This is the turning foot of a paint robot. It joins the waist reducer below to the turret above, carries the waist motor and encloses their gears in grease. Heights are from the reducer's flange face, angles from the motor.

- Reducer: spigot Ø260, 40 mm high; eight M16 on Ø316, the first at 22.5°; one Ø10 dowel at radius 158, at 90°, standing 10 mm proud.
- Cable tube: Ø60, on the reducer's axis, through a 60 × 80 × 8 shaft seal in the ring.
- Gear wheel: Ø196, top at 62 mm.
- Motor: axis 120 mm out, face at 88 mm, spigot Ø110, four M8 on Ø145; pinion Ø52, its lower end at 43 mm.
- Turret: face at 88 mm; twelve M12 at radius 150, 13.5° either side of the reducer's screws, except the two nearest the motor; two Ø8 dowels at radius 176, ±120°.
- A fixed Ø18 pin at radius 229, its top at 10 mm, at 325° in mid-travel, must stop rotation just beyond ±160°.
- Peak loads: 3,270 N m of torque, 7,840 N m of tilt.
- 300 a year.

The ring needs accurate faces on both sides and a hollow gear room between them. At 300 a year that suits a sand casting in A356, milled from both sides.

The outside is about Ø424. The M12 screws go in from below, with heads sunk 22 mm, so the reducer's flange covers them. The cast aluminium under the heads bears about 20 kN each, and friction then holds 12 × 20 × 0.15 × 0.15 = 5.4 kN m against 3.3. The M16 threads are 35 mm deep because they are in aluminium. The two M8 threads nearer the reducer's axis break through the 20 mm wall into the gear room, outside the motor's O-ring, so their screws are set in sealing thread locker, and afresh each time the motor has been off.

Three cored pockets lighten the rim. They stop short of ±120°, which leaves solid metal for the dowels. One dowel seat is round and the other a slot, so the pair cannot jam.

A lug at 145°, opposite the pin in mid-travel, has an M6 thread in each flank for a Ø20 × 25 mm buffer. The buffers touch 4° to 5° past each limit.

CAD program (FreeCAD, mm):

```python
"""Turret ring. z = 0 lies 62 mm below the reducer's flange face, from which the brief gives its heights; x points at the motor."""

import math

import FreeCAD as App
import Part
from FreeCAD import Vector


def sin(degrees):
    return math.sin(math.radians(degrees))


def cos(degrees):
    return math.cos(math.radians(degrees))


def tan(degrees):
    return math.tan(math.radians(degrees))


def polar(r, angle):
    return (r * cos(angle), r * sin(angle))


def bolt_circle(d, count, start=0):
    return [polar(d / 2, start + 360 * k / count) for k in range(count)]


X, Z = Vector(1, 0, 0), Vector(0, 0, 1)
PITCH = {3: 0.5, 4: 0.7, 5: 0.8, 6: 1, 8: 1.25, 10: 1.5, 12: 1.75, 16: 2}  # ISO 261 coarse
CLEAR = {3: 3.4, 4: 4.5, 5: 5.5, 6: 6.6, 8: 9, 10: 11, 12: 13.5, 16: 17.5}  # ISO 273 medium
CBORE = {3: 6.2, 4: 8, 5: 10, 6: 11, 8: 14.5, 10: 17.5, 12: 20}
DRAFT = 1.2
SLOT_PLAY, SLOT_FLOAT = 0.04, 2  # a dowel's slot is so much wider and longer than the dowel

# servo
SERVO_PILOT, SERVO_PCD, SERVO_SCREW, SERVO_REACH = 110, 145, 8, 45

# reducer and gears
PILOT, LENGTH, SEAT = 260, 102, 62
CASE_HOLES, CASE_M = bolt_circle(316, 8, 22.5), 16
MODULE, WHEEL, PINION, FACE, WALL = 2, 96, 24, 18, 20
WHEEL_GAP = 4
TUBE_SEAL = (60, 80, 8)  # DIN 3760
REDUCER_DOWEL, DOWEL_PROUD = (10, 30), 10  # pressed into each reducer's case and output; it stands in a slot of the casting
CASE_THREADS = {10: (21.3, 23.6), 16: (35, 38.5)}  # tapped and drilled depth in the castings
MOTOR_SEAL_SEAT = (5.4, 1.55)

CENTRES = MODULE * (WHEEL + PINION) / 2
GEAR_FLOOR = LENGTH + WHEEL_GAP + FACE + 6
MOTOR_SEAT = GEAR_FLOOR + WALL
PINION_ROOM = MODULE * (PINION + 2) + 8
PINION_FLOOR = MOTOR_SEAT - SERVO_REACH - 1
MOTOR_BOLTS = [(CENTRES + x, y) for x, y in bolt_circle(SERVO_PCD, 4, 45)]

RING_D, RING_TOP, RING_NECK = 424, 118, 408
RING_LUG_ANGLE, RING_LUG_HALF, RING_LUG_R, RING_LUG_H = 145, 7, (190, 242), 30
WAIST_BUFFER_STUD = 12
WAIST_BUFFER_R = 226
WAIST_BUFFER_RISE = 6.5
POINTER_RISE = 3
RING_POCKETS, RING_UNDERCUT = [(29, 85), (126, 108), (246, 85)], (-18, 36)  # first angle and span of the cored rooms
GATE_FLAT = 2.5  # milled where a gate was cut off
TURRET_BOLTS = [polar(150, a + side * 13.5) for a in (22.5 + 45 * k for k in range(1, 7)) for side in (-1, 1)]  # from below, beside the reducer's screws and before them
TURRET_DOWELS = [polar(176, a) for a in (120, 240)]


def outline(points, radius=0):
    """A closed wire through the points, with its corners rounded."""
    if not radius:
        return Part.makePolygon(points + points[:1])
    arcs = []
    for k, corner in enumerate(points):
        back = (points[k - 1] - corner).normalize()
        ahead = (points[(k + 1) % len(points)] - corner).normalize()
        half = back.getAngle(ahead) / 2
        reach = radius / math.tan(half)
        middle = corner + (back + ahead).normalize() * (radius / math.sin(half) - radius)
        arcs.append((corner + back * reach, middle, corner + ahead * reach))
    edges = []
    for k, arc in enumerate(arcs):
        edges += [Part.LineSegment(arcs[k - 1][2], arc[0]).toShape(), Part.Arc(*arc).toShape()]
    return Part.Wire(edges)


def rectangle(x0, x1, y0, y1, radius, z):
    return outline([Vector(x0, y0, z), Vector(x1, y0, z), Vector(x1, y1, z), Vector(x0, y1, z)], radius)


def spin(profile, radius=0, span=360):
    """Revolves a profile of radius and height about the z axis."""
    face = Part.Face(outline([Vector(r, 0, z) for r, z in profile], radius))
    return face.revolve(Vector(0, 0, 0), Z, span)


def rod(d, z0, z1, x, y):
    return Part.makeCylinder(d / 2, z1 - z0, Vector(x, y, z0))


def tap_drill(d):
    return round(d - PITCH[d] + 0.01, 1)


def tap(d, depth, sink=0):
    core, end = tap_drill(d) / 2, sink or depth + 3 * PITCH[d]
    return spin([(0, 0.2), (d / 2, 0.2), (d / 2, -depth), (core, -depth), (core, -end), (0, -end - core * tan(20))])


def ream(d, depth):
    core, end = (d - 0.2) / 2, depth + 1.5
    return spin([(0, 0.2), (d / 2, 0.2), (d / 2, -depth), (core, -depth), (core, -end), (0, -end - core * tan(20))])


def cbore(d, depth, sink):
    head, shank = CBORE[d] / 2, CLEAR[d] / 2
    return spin([(0, 0.2), (head, 0.2), (head, -sink), (shank, -sink), (shank, -depth), (0, -depth)])


def dowel_slot(d, depth):
    """A slot along x for the last dowel of a group, so that this dowel only clocks the piece."""
    r = (d + SLOT_PLAY) / 2
    end = (d + SLOT_FLOAT) / 2
    c = end - r
    wire = Part.Wire([
        Part.LineSegment(Vector(-c, -r, -depth), Vector(c, -r, -depth)).toShape(),
        Part.Arc(Vector(c, -r, -depth), Vector(end, 0, -depth), Vector(c, r, -depth)).toShape(),
        Part.LineSegment(Vector(c, r, -depth), Vector(-c, r, -depth)).toShape(),
        Part.Arc(Vector(-c, r, -depth), Vector(-end, 0, -depth), Vector(-c, -r, -depth)).toShape(),
    ])
    return Part.Face(wire).extrude(Vector(0, 0, depth + 0.2))


def place(shape, points, z, rotation=App.Rotation()):
    return [shape.transformed(App.Placement(Vector(x, y, z), rotation).toMatrix()) for x, y in points]


def lug_outline(z, inset):
    x0 = RING_LUG_R[0] * cos(RING_LUG_HALF) + inset
    x1 = RING_LUG_R[1] * cos(RING_LUG_HALF) - inset
    y0, y1 = [x * tan(RING_LUG_HALF) - inset / cos(RING_LUG_HALF) for x in (x0, x1)]
    return outline([Vector(x0, -y0, z), Vector(x1, -y1, z), Vector(x1, y1, z), Vector(x0, y0, z)], 4 - inset)


def ring_lug():
    """A cast body on its parting outline, drafted, with rounded edges."""
    top = SEAT + RING_LUG_H
    lug = Part.makeLoft([lug_outline(SEAT, 0), lug_outline(top, RING_LUG_H * tan(DRAFT))], True, True)
    lug = lug.makeFillet(2, [e for e in lug.Edges if e.CenterOfMass.z > top - 0.01])
    return lug.rotated(Vector(0, 0, 0), Z, RING_LUG_ANGLE)


def ring_skin():
    low, top, r = SEAT, MOTOR_SEAT, RING_D / 2
    body = spin([(0, low), (r + 0.6, low), (r - 0.6, RING_TOP - 3), (r - 3, RING_TOP), (RING_NECK / 2 + 1, RING_TOP + 1), (RING_NECK / 2, top), (0, top)])
    pointer = Part.makeLoft([rectangle(-8, 8, -r - POINTER_RISE, -r + 6, 2.5, low),
                             rectangle(-3, 3, 1 - r - POINTER_RISE, -r + 6, 2, RING_TOP - 4)], True)  # zero pointer
    return body.fuse(pointer).fuse(ring_lug()).removeSplitter()


def sector(profile, start, span):
    return spin(profile, 4, span).rotated(Vector(0, 0, 0), Z, start)


def ring_pockets():
    top = MOTOR_SEAT + 10
    return [sector([(175, 78), (191, 78), (195, top), (161, top), (164, 104), (173, 102)], *pocket) for pocket in RING_POCKETS]


def ring_undercut():
    return sector([(110, 101), (190, 101), (190, 117), (110, 117)], *RING_UNDERCUT)


def cut_gearcase(part):
    """Reducer pilot and gear room, the cable tube's seal seat, the motor's pilot with its O-ring's seat, and the pinion's room."""
    top, r = MOTOR_SEAT, PILOT / 2
    part = part.cut(spin([(0, SEAT - 1), (r + 2, SEAT - 1), (r, SEAT + 1), (r, GEAR_FLOOR), (33, GEAR_FLOOR), (33, top - TUBE_SEAL[2] - 1),
                          (TUBE_SEAL[1] / 2, top - TUBE_SEAL[2] - 1), (TUBE_SEAL[1] / 2, top + 1), (0, top + 1)]))
    part = part.cut(rod(SERVO_PILOT, top - 6, top + 1, CENTRES, 0))
    part = part.cut(rod(SERVO_PILOT + MOTOR_SEAL_SEAT[0], top - MOTOR_SEAL_SEAT[1], top + 1, CENTRES, 0))
    part = part.cut(rod(PINION_ROOM, PINION_FLOOR, top, CENTRES, 0))
    return part.removeSplitter()


def ring_holes():
    """Reducer bolts, motor bolts, the grease filling and draining ports, and the turret's bolts and dowels."""
    from_below = App.Rotation(X, 180)
    along_y = App.Rotation(Z, 90)
    tools = place(tap(CASE_M, *CASE_THREADS[CASE_M]), CASE_HOLES, SEAT, from_below)
    tools += place(tap(SERVO_SCREW, WALL + 4), MOTOR_BOLTS, MOTOR_SEAT)  # the inner two open the gear room: screws in sealing locker
    tools += [rod(10, GEAR_FLOOR, MOTOR_SEAT + 0.2, 0, y) for y in (-70, 70)]
    tools += place(cbore(12, MOTOR_SEAT - SEAT, 22), TURRET_BOLTS, SEAT, from_below)
    tools += place(ream(8, 11), TURRET_DOWELS[:1], MOTOR_SEAT)
    tools += place(dowel_slot(8, 11), TURRET_DOWELS[1:], MOTOR_SEAT, along_y)  # points at the other dowel
    tools += place(dowel_slot(REDUCER_DOWEL[0], DOWEL_PROUD + 1), [(0, math.hypot(*CASE_HOLES[0]))], SEAT, along_y * from_below)  # points at the pilot
    return tools


def buffer_taps():
    tools = []
    for side in (-1, 1):
        seat = (App.Placement(Vector(0, 0, 0), App.Rotation(Z, RING_LUG_ANGLE + side * RING_LUG_HALF))
                * App.Placement(Vector(WAIST_BUFFER_R, 0, SEAT), App.Rotation(X, side * (DRAFT - 90)))
                * App.Placement(Vector(0, -side * WAIST_BUFFER_RISE, 0), App.Rotation()))
        tools.append(tap(6, WAIST_BUFFER_STUD + 2).transformed(seat.toMatrix()))
    return tools


part = ring_skin()
part = part.cut(Part.makeBox(500, 50, 200, Vector(-250, RING_D / 2 - GATE_FLAT, 0)))
part = part.cut([*ring_pockets(), ring_undercut()]).removeSplitter()
part = cut_gearcase(part)
part = part.cut([*ring_holes(), *buffer_taps()]).removeSplitter()

result = part
Part.show(result)
```
